A drone's direct-drive propeller motor turns on this part at up to 4,000 rpm. Heights are from the motor's mounting face. Two ball bearings of 12 mm bore sit at −2 to 4 mm and 30 to 36 mm, and a 3 mm spacer ring lies on the upper one. The rotor's bell, with a 12 mm bore, follows from 39 to 48 mm. The propeller hub rests on the bell and needs centring in its 16 mm bore, 6 mm deep. The propeller pulls upwards with 125 N, which has to reach the lower bearing; its drive torque goes straight from bell to hub through screws. Pesticide mist gets into the motor, and every gram at the arm's end counts.

With the torque led past it, the shaft only has to locate the rotor and carry its pull. I turn it from 303 stainless, which stands the mist, and grind the seats.

A 16 mm head, 3 mm high, lies on the bell and centres the hub. The propeller lifts the bell against this head, and a circlip just under the lower bearing passes the pull on. Its groove is 11.5 mm across and 1.1 mm wide.

An 8.5 mm bore right through removes half of the 12 mm section. At the groove 47 mm² remain, so 125 N gives under 3 MPa. The seat in the bell is 0.04 mm over size for a press fit and begins with a short taper. Below it the shaft stays at 12 mm, so that both bearings go on from the free end.

The part in OpenSCAD (millimetres):

```openscad
// Motor shaft.

$fn = 96;

LEAD_IN = 0.5;
PILOT_L = 2;
HUB_TOP = 36;
BEARING = [12, 24, 6];  // 6901
BEARING_Z = [-PILOT_L, HUB_TOP - BEARING[2]];
BELL_TOP = 48;
BELL_CEILING = 39;
SHAFT_HEAD = [16, 3];
SHAFT_END = -5;
SHAFT_BORE = 8.5;
PRESS = 0.04;
CLIP_GROOVE = 11.5;
CLIP_SLOT = 1.1;

r = BEARING[0] / 2;
head = SHAFT_HEAD[0] / 2 - 0.02;
top = BELL_TOP + SHAFT_HEAD[1];
groove = BEARING_Z[0] - CLIP_SLOT;

// From the tip up: circlip groove, bearing seats, press seat of the bell, and the head that centres the hub.
shaft_outside = [
    [r - LEAD_IN, SHAFT_END],
    [r, SHAFT_END + LEAD_IN],
    [r, groove],
    [CLIP_GROOVE / 2, groove],
    [CLIP_GROOVE / 2, BEARING_Z[0]],
    [r, BEARING_Z[0]],
    [r, BELL_CEILING],
    [r + PRESS / 2, BELL_CEILING + LEAD_IN],
    [r + PRESS / 2, BELL_TOP],
    [head, BELL_TOP],
    [head, top - LEAD_IN],
    [head - LEAD_IN, top]
];

module shaft() {
    rotate_extrude()
        polygon(concat(
            [[SHAFT_BORE / 2, SHAFT_END]],
            shaft_outside,
            [[SHAFT_BORE / 2, top]]
        ));
}

shaft();
```
